Thin hinge plates, of brass or nickel silver, sit in slots in the end of a wooden leg, and this pin runs across the leg through wood and plates to hold them without shake. From the reading edge, a 1.65 mm hole, opened to 2.3 mm by a 90 degree cone at its mouth, goes right through to the seam edge at 19.05 mm, with 1.6 mm of wood between it and each face; neither edge may ever have a pin standing out, even after the wood dries and shrinks. Two pins share a hinge's load, about 170 N each when someone leans on the open rule, and 160,000 are used a year.

Shake is avoided by an interference fit, so the shank is 1.7 mm, 0.05 mm over the hole. With only 1.6 mm of wood to each face, more would risk a split.

The pin is headed and pointed from hard-drawn C260 brass wire, stiff enough to be driven. The point narrows to 1.3 mm over 1 mm, to find the holes in the plates. The head is a cone 2.3 mm across that sinks flush into the mouth and stops the pin, so no second head has to be formed.

At 18.5 mm long, it ends 0.55 mm under the seam edge, which allows for shrinkage.

The 170 N load is spread over several plates, so shear is low. Bending between plates and wood is the likelier limit and still has to be tested.

CAD program (FreeCAD, mm):

```python
"""Cross pin, point down: the point's end is at z = 0, and the head's top, at z = 18.5, lies flush with the reading edge."""

import FreeCAD as App
import Part
from FreeCAD import Vector

CROSS_PIN_D, CROSS_PIN_HEAD = 1.7, 2.3  # hard-drawn wire; a fine straight knurl takes up the drill's scatter
CROSS_PIN_L = 18.5                      # the point stays under the seam edge when the wood shrinks
CROSS_PIN_POINT, CROSS_PIN_TAPER = 1.3, 1


def cross_pin_profile():
    r, head = CROSS_PIN_D / 2, CROSS_PIN_HEAD / 2
    return [(0, 0), (CROSS_PIN_POINT / 2, 0), (r, CROSS_PIN_TAPER), (r, CROSS_PIN_L - head + r), (head, CROSS_PIN_L), (0, CROSS_PIN_L)]


points = [Vector(x, 0, z) for x, z in cross_pin_profile()]
profile = Part.Face(Part.makePolygon(points + [points[0]]))
result = profile.revolve(Vector(0, 0, 0), Vector(0, 0, 1), 360)
Part.show(result)
```
